A 48 V power board stands upright on a frame web, with a castor wheel below it and a removable deck above. It needs a cover that keeps out dirt and dropped screws but lets every power plug be pulled with the cover on. x runs level along the board, y up, z out from its outer face; the origin is its centre.

- Board: 170 x 76 mm. The web's face is at z = -9.6.
- Four posts with M3 threads at (±80, ±30), ending at z = 30.
- Power plugs: one at (-64, 0), long side along x; four at y = -8, x = -32, -8, 16 and 40, long side along y. Each needs 12 x 19 mm clear inside a rubber edging 1.5 mm thick. The plugs end at z = 16, where their cables leave them.
- Two thin leads at (60, -26) and (74, -16), each in a grommet for a 12 mm hole.
- An upright hexagonal deck pillar, 12 mm across flats, passes the board's end with its axis at x = -102, z = 6.4. It may be turned to any angle.
- 200 a year.

Dirt comes from below and loose parts from above, so the lid needs walls on those two sides only. It is a U section with open ends, which let air along the board. Laser-cut 2 mm aluminium 5052-H32 takes the two bends without cracking.

The face lies on the four posts at z = 30 and is screwed there through 3.4 mm holes. The walls stand 3 mm off the board's edges and stop 3 mm short of the web, so they cover the gap behind the board without touching the frame. The lid is 186 mm long, 8 mm past the board at each end, to shelter the open sides. It ends at x = -93, and a corner of the deck pillar can reach x = -95.07, which leaves 2 mm between them. With 10 mm past the board only 0.07 mm would be left, and the play in the screw holes would be enough to make them touch.

The plug openings are 15 x 22 mm, which leaves 12 x 19 mm inside the edging. The four in a row have their short side along x: at 24 mm pitch this keeps 9 mm of sheet between them. Two 12 mm holes pass the thin leads.

The power plugs end 16 mm behind the lid's outer face, too deep for fingers in a 12 x 19 mm opening, so without a strap they could only be pulled by their cables. The cables' designer is asked to fix a nylon pull strap to the back of each plug, 10 mm wide, 1 mm thick and 40 mm long. It passes through the opening beside the cable and reaches 24 mm out of the lid.

CAD program (OpenSCAD, mm):

```openscad
// Power lid. Here x points up the board (the brief's y) and y runs against the brief's x; z and the origin are the brief's.

$fn = 96;
eps = 0.01;

CLEAR_M3 = 3.4;

SHEET = 2;
BEND_R = 2;
BOARD_T = 1.6;
STANDOFF_H = 8;
POWER_BOARD = [170, 76];
POWER_HOLES = [for (i = [-1, 1], j = [-1, 1]) [i * 80, j * 30]];
POWER_INLET = [-64, 0];
POWER_OUTLETS = [for (x = [-32, -8, 16, 40]) [x, -8]];
PRECHARGE_PLUGS = [[60, -26], [74, -16]];  // feed, relay
LID_GAP = 3;
LID_EAVES = 8;  // leaves 2 mm to the deck pillar
POWER_POST = 30;
LID_PLUG_HOLE = [15, 22, 3.5];
LID_LEAD_HOLE = 12;

inside = POWER_BOARD[1] + 2 * LID_GAP;
foot = LID_GAP - STANDOFF_H - BOARD_T;  // the walls end just short of what the board stands on

// A board's point as its lid has it.
function across(p) = [p[1], -p[0]];

// A block from bottom to top with its upper corners rounded.
module arch(width, bottom, top, r) {
    hull() {
        translate([-width / 2, bottom]) square([width, 1]);
        for (i = [-1, 1])
            translate([i * (width / 2 - r), top - r]) circle(r);
    }
}

// The lid's section across its board, from the board's upper face.
module lid_section() {
    difference() {
        arch(inside + 2 * SHEET, foot, POWER_POST + SHEET, BEND_R + SHEET);
        arch(inside, foot - eps, POWER_POST, BEND_R);
    }
}

module plug_hole() {
    r = LID_PLUG_HOLE[2];
    offset(r = r)
        square([LID_PLUG_HOLE[0] - 2 * r, LID_PLUG_HOLE[1] - 2 * r], center = true);
}

// Shut toward the castor below and the deck above; the plugs go in through its face
difference() {
    rotate([90, 0, 0])
        linear_extrude(height = POWER_BOARD[0] + 2 * LID_EAVES, center = true)
            lid_section();

    translate([0, 0, POWER_POST - eps])
        linear_extrude(height = SHEET + 2 * eps) {
            translate(across(POWER_INLET)) plug_hole();
            for (p = POWER_OUTLETS)
                translate(across(p)) rotate(90) plug_hole();
            for (p = PRECHARGE_PLUGS)
                translate(across(p)) circle(d = LID_LEAD_HOLE);
            for (p = POWER_HOLES)
                translate(across(p)) circle(d = CLEAR_M3);
        }
}
```
